Main closing element of a pilot-operated relief valve on a forklift. Distances are from the plane of its seat.

- It slides in a 13 mm bore and shuts a sharp-edged 12.6 mm seat.
- Pump pressure, up to 207 bar, stands on its nose. The same oil must reach the space behind it slowly, so that a pilot valve opening there at 171 bar lets the piston lift.
- A stop lies 13.5 mm behind the seat.
- A light spring, 7.5 mm outside diameter, closes it with about 15 N. It needs 10.5 mm of length, up to the stop.
- It must pass 75 L/min when open.
- There is no room for a soft seal.
- 2,000 a year.

The piston strikes its seat for years and seals by fit alone, so it is 100Cr6, hardened to 58 HRC and ground to 12.98 mm, for 0.02 mm of play. Two shallow grooves round it even out the pressure.

A 90° cone closes the seat. The seat has 94% of the piston's area, so equal pressure on both sides holds it shut.

A 0.8 mm hole through the nose feeds the space behind. Once the pilot bleeds about 1 L/min, that hole drops some 12 bar, which overcomes the spring and the area difference.

The body is 12 mm long, which leaves 1.5 mm of lift before the stop. Full flow at 207 bar needs only about 0.3 mm. An 8 mm pocket, open at the back, takes the spring, and its floor lies 3 mm behind the seat plane to give the spring its 10.5 mm.

CAD program (CadQuery, mm):

```python
"""Relief piston."""

import cadquery as cq

GUIDE_D = 13
PLAY = 0.02
BALANCE_W = 0.7
BALANCE_DEPTH = 0.3
SEAT_BORE = 12.6
PISTON_D = GUIDE_D - PLAY
PISTON_L = 12
PISTON_NOSE, PISTON_BORE, PISTON_GROOVES, ORIFICE = 0.6, 8, (7, 9.5), 0.8
POPPET_FLOOR = 3


def piston_cone():
    """The 90 degree cone that shuts the main seat at z = 0, as (radius, z)."""
    return [(r, r - SEAT_BORE / 2) for r in (SEAT_BORE / 2 - PISTON_NOSE, PISTON_D / 2)]


r, pocket, hole = PISTON_D / 2, PISTON_BORE / 2, ORIFICE / 2
part = (
    cq.Workplane("XZ")
    .polyline([(hole, -PISTON_NOSE), *piston_cone(), (r, PISTON_L), (pocket, PISTON_L), (pocket, POPPET_FLOOR), (hole, POPPET_FLOOR)])
    .close()
    .revolve(360, (0, 0), (0, 1))
)
for z in PISTON_GROOVES:
    groove = (
        cq.Workplane("XY", origin=(0, 0, z - BALANCE_W / 2))
        .circle(GUIDE_D / 2)
        .circle(PISTON_D / 2 - BALANCE_DEPTH)
        .extrude(BALANCE_W)
    )
    part = part.cut(groove)

result = part
```
